Inside a portable control station, six equal posts hold the frame of the control panel above the equipment plate. The plate's top and the frame's underside are 87 mm apart. On each post's axis the plate has a 3.4 mm hole and the frame a countersunk hole, both for M3 screws and both in 3 mm sheet. A person leaning on the panel's edge can put 200 N on one post. A circuit board's edge passes 7 mm from the axis of one of them. The plate is loaded on the bench and the frame added later, so each end must come undone alone. At 500 stations a year that makes 3,000 posts.

Each end takes its own screw, so the post is a plain rod with a blind M3 thread at both ends: cut from 8 mm bar in 6061-T6, then faced, drilled and tapped on a lathe. The length of 87 mm is turned rather than sawn, since six unequal posts would twist the frame.

At 8 mm the post clears the board's edge by 3 mm and leaves 2.5 mm of wall round the thread. There 200 N over 43 mm² is under 5 MPa, and buckling is far off, so the diameter follows from thread and seat rather than load.

The full thread is 9 mm deep in a hole of 11 mm, which leaves room for the tap's lead and for screws of different lengths. Chamfers of 0.4 mm keep burrs from lifting the post off its seats. Both ends are alike, so it can't be fitted upside down.

CAD program (build123d, mm):

```python
"""Pillar."""

import math
from build123d import *

PLATE_Z = 47
PLATE_T = 3
RING_Z = 137
PLATE_TOP = PLATE_Z + PLATE_T
PILLAR_D = 8
Z = (0, 0, 1)
NZ = (0, 0, -1)
CUT = Mode.SUBTRACT


def tan(degrees):
    return math.tan(math.radians(degrees))


def boss(points, way, d, length, taper=0, mode=Mode.ADD):
    """Round bosses that start at the points."""
    standing = (Align.CENTER, Align.CENTER, Align.MIN)
    with Locations(*[Plane(origin=p, z_dir=way) for p in points]):
        if taper:
            Cone(d / 2, d / 2 - length * tan(taper), length, align=standing, mode=mode)
        else:
            Cylinder(d / 2, length, align=standing, mode=mode)


def jig_holes(listed):
    """Holes that each have their own (mouth, way, diameter, depth)."""
    add([Solid.make_cylinder(d / 2, depth, Plane(origin=mouth, z_dir=way)) for mouth, way, d, depth in listed], mode=CUT)


length = RING_Z - PLATE_TOP
with BuildPart() as pillar:
    boss([(0, 0, 0)], Z, PILLAR_D, length)
    chamfer(pillar.edges().filter_by(GeomType.CIRCLE), 0.4)
    jig_holes([((0, 0, z), way, d, depth) for z, way in ((0, Z), (length, NZ)) for d, depth in ((3, 9), (2.5, 11))])

result = pillar.part
```
